The transformer's temperature probes end in a small junction box, which needs a place between the two upper clamps at one end of the frame. Design what it stands on.

The clamps are steel tubes whose facing sides are 240 mm apart. During assembly they are drawn together, by up to 10 mm. The box is 125 mm long, 80 mm wide and 40 mm high, weighs 0.35 kg with its fittings, and lies with its length across the gap. Its middle is 75 mm from the rear clamp's face. Two M4 screws, 104 mm apart on its long centreline, go down through its floor; there is no good access from below. Seen from above, the sleeve of the nearest clamping stud is 48 mm to one side of that centreline, and the rear clamp ends 40 mm to the other.

The frame hums at 100 Hz all its life, and the box must not shake with it. We need 500 a year.

A shelf fixed to both clamps would be squeezed as they close, so this one is welded to the rear clamp only and reaches out 140 mm. That carries the box's whole length, with 2.5 mm to spare.

A cantilever on a humming frame must not resonate near 100 Hz. In S235 plate 60 mm wide and 7.94 mm thick, the tip stiffness is about 575 N/mm with some 0.17 kg moving, which puts the first resonance near 290 Hz if the clamp's wall holds its root rigid. A 3 mm plate would come out at about 94 Hz, almost on the hum.

The thickness also gives the two M4 screws 6 mm of engaged thread, so they need no nuts underneath. The holes are 104 mm apart, 23 and 127 mm from the clamp.

The plate is laser-cut, then drilled and tapped, and painted with the clamp. At 60 mm wide it stays 18 mm clear of the stud's sleeve in plan. The two free corners have a 6 mm radius.

The part in FreeCAD (millimetres):

```python
"""Box shelf. The origin is on its underside, below the middle of the box; the rear clamp's face is at y = 75."""

import FreeCAD as App
import Part
from FreeCAD import Vector

GAUGE = {0.5: 0.46, 1.5: 1.52, 3: 3.04, 5: 4.76, 8: 7.94, 10: 9.53, 12: 12.7}  # the stock thickness for each metric one
PACKETS = ((180, 50), (170, 64), (155, 77), (135, 89), (115, 98), (95, 106))  # the steps of the transformer's core: width, and depth from its middle; the clamps stand off the last
CORE_Y = PACKETS[-1][1]
TIE_T = 8
TIE_INSULATION_T, TIE_WRAP_T = 5, 0.5
TIE_STACK = TIE_INSULATION_T + TIE_T + 2 * TIE_WRAP_T
CLAMP_IN = CORE_Y + TIE_STACK
SHELF_W, SHELF_L, SHELF_T = 60, 140, GAUGE[8]
BOX_R = 6
BOX_Y = 45
BOX_FIXING = 104

y_min = CLAMP_IN - BOX_Y - SHELF_L
shelf = Part.makeBox(SHELF_W, SHELF_L, SHELF_T, Vector(-SHELF_W / 2, y_min, 0))
corners = [
    e for e in shelf.Edges
    if e.BoundBox.ZLength > SHELF_T / 2 and abs(e.CenterOfMass.y - y_min) < 0.01
]
shelf = shelf.makeFillet(BOX_R, corners)
for y in (-BOX_FIXING / 2, BOX_FIXING / 2):
    shelf = shelf.cut(Part.makeCylinder(4 / 2, SHELF_T + 2, Vector(0, y, -1)))  # M4

result = shelf
Part.show(result)
```
